Above the top breakers of an indoor 480 V switchboard, a stretch of bare bus needs a guard against a hand or a dropped tool when the front cover is off; an electrician must be able to take it out and refit it by hand from the front. Two steel rails flank the bus: from the centre line, their webs' inner faces are at X ±222, and their front flanges, 11 mm ahead of the slots, reach in to ±195; each web has four free slots, 14 mm square and 34.925 mm apart in height. Measured from the slots' front edges, the bars of the three phases begin at depth 0, at X 0 and ±89 and 22 mm wide over each pair, while the 10 mm thick tangs of the supply lugs stand 10 mm further forward; the guard may not touch them, must not feed a fire, and is needed 1,000 times a year.

A springy sheet can hold itself between the rails, so I need no fasteners. It is flame-retardant polycarbonate, 0.8 mm thick, cut on a steel-rule die and bowed warm over a form. A thousand a year don't justify a mould.

The body is 451 mm long in a gap of 444 mm, so it stands 34 mm forward in the middle. That keeps it 17 mm clear of the outer lug tangs, which a flat sheet level with the slots' front edges would run into. Its height of 137.7 mm covers the four slots.

Each end has four tabs, 13.6 mm wide and 10 mm long, one for every slot. To fit it, one bows it further until the 471 mm over the tabs pass between the flanges, 390 mm apart. The radius is then about 225 mm, and the skin stretches by at most 0.8 / (2 × 225) = 0.18%, which the sheet takes easily.

The sheet has no finger holes. Holes of 18 mm would give a grip, but even 167 mm from the centre line they would not be far enough out: from a hole's edge at X 158 it is 58 mm across and 17 mm back to the outer bar, so about 60 mm, and a finger reaches some 80 mm. Instead, with the bus dead, one grips the sheet by its upper edge, which is free once the front cover is off.

The part in CadQuery (millimetres):

```python
"""Bus shield. Longer than the gap between the rails, so it bows clear of the bars; its tabs stand in their slots."""

from math import asin, degrees
import cadquery as cq

POST_T = 3
UNIT = 1.375 * 25.4  # mounting unit X
RAIL_X = 225
RAIL_SLOT = 14
SHIELD_UNITS, SHIELD_T, SHIELD_RISE, SHIELD_TAB = 4, 0.8, 34, (10, RAIL_SLOT - 0.4)

SHIELD_HALF, SHIELD_H = RAIL_X - POST_T, SHIELD_UNITS * UNIT - 2
SHIELD_R = (SHIELD_HALF**2 + SHIELD_RISE**2) / (2 * SHIELD_RISE)
SHIELD_REACH = SHIELD_R * asin(SHIELD_HALF / SHIELD_R)  # half its length, laid flat
SHIELD_TAB_Z = [(k + 0.5 - SHIELD_UNITS / 2) * UNIT for k in range(SHIELD_UNITS)]

centre, middle = (0, SHIELD_R - SHIELD_RISE, 0), SHIELD_T / 2 - SHIELD_R


def bow(reach, heights, wide):
    """Bends strips of the sheet about the centre, evenly to both sides."""
    sweep = degrees(reach / SHIELD_R)
    return (
        cq.Workplane("YZ", origin=centre)
        .pushPoints([(middle, z) for z in heights])
        .rect(SHIELD_T, wide)
        .revolve(2 * sweep, (0, 0, 0), (0, 1, 0))
        .rotate(centre, (centre[0], centre[1], 1), -sweep)
    )


# No finger holes: a finger would reach the bars through them
shield = bow(SHIELD_REACH, [0], SHIELD_H).union(bow(SHIELD_REACH + SHIELD_TAB[0], SHIELD_TAB_Z, SHIELD_TAB[1]))

result = shield
```
